- Holds three AAA cells (IEC LR03, 10.5 × 44.5 mm) in series in the belly of a walking toy.
- Datum: the box's middle, at the level of the door's outer face. x points forward, z up.
- Belly opening: 50.7 mm long, 34.8 mm wide, 14.2 mm high.
- Two body halves close on it from the sides. Each has notched ribs at x = −5 and 10, 1.4 mm thick. The notches span z = 4.25 to 5.6 and y = 17.5 to 22.1.
- Door: 1.4 mm plate, 47.9 × 32 mm, with a rear tongue 12 mm wide, 1.2 mm thick and 3.3 mm long. Its 2.3 mm tapping screw is at x = 28.6. The body leaves an opening 5.2 mm wide round the screw and 16.6 mm wide behind the box.
- Contacts: 0.3 mm strip, 10.4 mm high, pushed in from below; pips stand 0.7 mm out, and the springs opposite work at 2 to 3.5 mm length. Two have solder tags, 2.4 mm wide, that point up.
- A reversed cell must make no contact.
- Drops from 850 mm; 200,000 a year.

The cells lie side by side at 10.7 mm pitch. That makes the inside 32.1 mm wide. Its length is 48 mm: 44.5 for the cell, 1.3 for two strips and a pip, and 2.2 for the spring. With 1.2 mm walls the box fits the opening with 0.15 mm of play on each side. It is moulded in ABS, open downwards, so cells, contacts and core all use the same direction.

Lugs stand 4.5 mm out on both sides and sit in the body's notches. The closing halves trap the box, and no screws are needed.

Slots 0.4 mm wide take the contact strip, and two small openings in the roof let the solder tags through. Posts beside the contacts stand 1.4 mm from the end walls. A pip's tip is at 1.0 mm, so a cell's button reaches it, but the flat end of a reversed cell stops 0.4 mm short. The door rests on the same posts.

Behind the box, a bar 16 mm wide and 2 mm thick carries the door's tongue. In front, a 4.6 mm boss on a web takes the screw.

CAD program (build123d, mm):

```python
"""Battery box. The brief's datum lies at x = -18, z = 23.3 in this program."""

import math
from functools import cache
from build123d import *

MID_X = -18  # the box's middle
RIB_DRAFT = 0.6  # default draft in degrees; all calls here give their own
SHUT_OFF = 3.2  # of faces where the mould's halves shut on each other
PAST = 1  # the screw's pilot hole is cut from this far below the door's outer face
PILOT_D = 1.8
BOSS_D = 4.6
RIB = 1.2
PLAY = 0.15  # between moulded pieces that sit in each other
RUN = 0.25  # play on each side of the door's tongue
CELL_PITCH = 10.7
BOX_WALL, BOX_Z, BOX_LUG_Z, BOX_CEILING = 1.2, 23.3, 27.6, 35.6
BOX_L, BOX_W = 48, 3 * CELL_PITCH  # inside
BOX_RIBS, BOX_LUG = (-23, -8), 4.5  # x of the shells' ribs that hold its lugs; how far these stand out
CONTACT_POSTS = ((-17, -14.6), (3.9, 6.8), (14.6, 17))  # y from and to, at the rear wall
POST_T = 1.4  # the posts stand 0.4 before the pips: a cell's button reaches its pip, the flat end of a reversed cell doesn't
DOOR_T = 1.4
DOOR_SCREW_X = 10.6
TONGUE_L, TONGUE_W, TONGUE_T = 3.3, 12, 1.2  # the door's tongue lies on a bar behind the box's wall
BAR_Z, BAR_W, BAR_T = BOX_Z + DOOR_T - TONGUE_T - 0.05, TONGUE_W + 4, 2
STRIP = 0.3
CONTACT_W = 9.2
TAG_AT = 2.4
TAG_W = 2.4


def grown(face, by):
    return Face(face.outer_wire().offset_2d(by, Kind.INTERSECTION))


def drafted(face, start, end, angle=RIB_DRAFT, plane=Plane.XZ):
    """An outline, true at the depth start, drawn to the depth end; it grows by the angle on the way, or shrinks if that is negative."""
    if angle > 0:
        face, start, end = grown(face, abs(end - start) * math.tan(math.radians(angle))), end, start
    face, way = plane.offset(start) * face, plane.z_dir * (end - start)
    return Solid.extrude_taper(face if face.normal_at().dot(way) > 0 else -face, way, abs(angle)) if angle else Solid.extrude(face, way)


def post(x, z, d, start, end, angle=RIB_DRAFT, plane=Plane.XZ):
    """A boss or core pin of diameter d at the depth start."""
    at = Plane(plane.from_local_coords((x, z, start)), x_dir=plane.x_dir, z_dir=plane.z_dir * math.copysign(1, end - start))
    long = abs(end - start)
    return Solid.make_cone(d / 2, d / 2 + long * math.tan(math.radians(angle)), long, at) if angle else Solid.make_cylinder(d / 2, long, at)


def pad(x0, x1, z0, z1, start, end, angle=RIB_DRAFT, plane=Plane.XZ):
    """A rib or pocket with four drafted sides."""
    return drafted(Pos((x0 + x1) / 2, (z0 + z1) / 2) * oblong(abs(x1 - x0), abs(z1 - z0)), start, end, angle, plane)


def outline(corners):
    """A polygon whose corners (x, y, radius) are rounded."""
    with BuildSketch() as sketch:
        Polygon(*[c[:2] for c in corners], align=None)
        for x, y, radius in corners:
            if radius:
                fillet(sketch.vertices().sort_by_distance((x, y, 0))[0], radius)
    return sketch.face()


def oblong(w, h, radius=0):
    return outline([(x * w / 2, y * h / 2, radius) for x, y in ((-1, -1), (1, -1), (1, 1), (-1, 1))])


def block(x0, x1, y0, y1, z0, z1, angle=0):
    """A block that is true at z0 and drafted toward z1."""
    return pad(x0, x1, y0, y1, z0, z1, angle, Plane.XY)


@cache
def box_skin():
    half_l, half_w = BOX_L / 2 + BOX_WALL, BOX_W / 2 + BOX_WALL
    with BuildPart() as skin:
        for z in (BOX_Z, BOX_CEILING + BOX_WALL):
            add(block(MID_X - half_l, MID_X + half_l, -half_w, half_w, BOX_LUG_Z, z, -0.5))
        for z in (BOX_Z + DOOR_T, BOX_LUG_Z + 2):
            add(post(DOOR_SCREW_X, 0, BOSS_D, BOX_LUG_Z, z, -1, Plane.XY))
            add(block(MID_X, DOOR_SCREW_X, -BOX_WALL / 2, BOX_WALL / 2, BOX_LUG_Z, z, -1))
        add(block(MID_X - BOX_L / 2 - TONGUE_L, MID_X - BOX_L / 2 - 0.5, -BAR_W / 2, BAR_W / 2, BOX_LUG_Z, BAR_Z - BAR_T, -0.5))
        add(block(BOX_RIBS[0] - 1.5, BOX_RIBS[1] + 1.5, -half_w - BOX_LUG, half_w + BOX_LUG, BOX_LUG_Z, BOX_LUG_Z + BOX_WALL))
    return skin.part


@cache
def box_room():
    rear, front, door = MID_X - BOX_L / 2, MID_X + BOX_L / 2, BOX_Z + DOOR_T
    with BuildPart() as room:
        add(block(rear, front, -BOX_W / 2, BOX_W / 2, BOX_CEILING, BOX_Z - 1, 0.5))
        for way in (-1, 1):
            add(block(rear + 6, front - 6, way * CELL_PITCH / 2 - RIB / 2, way * CELL_PITCH / 2 + RIB / 2, BOX_CEILING - 2.5, BOX_CEILING + 1, 1), mode=Mode.SUBTRACT)
        # Posts with slots hold the contacts, and the door lies on their ends
        for end, way in ((rear, 1), (front, -1)):
            for y0, y1 in CONTACT_POSTS:
                add(block(end - way, end + way * POST_T, way * y0, way * y1, door, BOX_CEILING + 1, 0.5), mode=Mode.SUBTRACT)
            for y0, y1 in ((-CELL_PITCH, 0), (CELL_PITCH, CELL_PITCH)):
                add(block(end, end + way * (STRIP + 0.1), way * (y0 - CONTACT_W / 2 - 0.1), way * (y1 + CONTACT_W / 2 + 0.1), BOX_CEILING, door - 0.5, 0.5))
            y = way * (CELL_PITCH + TAG_AT)
            add(block(end, end + way, y - TAG_W / 2 - 0.2, y + TAG_W / 2 + 0.2, BOX_CEILING, BOX_CEILING + 2))
        add(block(rear - BOX_WALL - 0.3, rear + 0.5, -TONGUE_W / 2 - RUN, TONGUE_W / 2 + RUN, door + PLAY, BOX_Z - 2, 0.5))
        add(post(DOOR_SCREW_X, 0, PILOT_D, BOX_Z - PAST, BOX_LUG_Z + 3, 0, Plane.XY))
    return room.part


def tongue_way():
    """The opening over the bar; it meets the notch in the wall, so that the tongue passes."""
    rear = MID_X - BOX_L / 2
    return block(rear - TONGUE_L - 1, rear - BOX_WALL - 0.02, -TONGUE_W / 2 - 0.5, TONGUE_W / 2 + 0.5, BOX_LUG_Z, BAR_Z, -SHUT_OFF)


with BuildPart() as box:
    add(box_skin())
    add([box_room(), tongue_way()], mode=Mode.SUBTRACT)

result = box.part
```
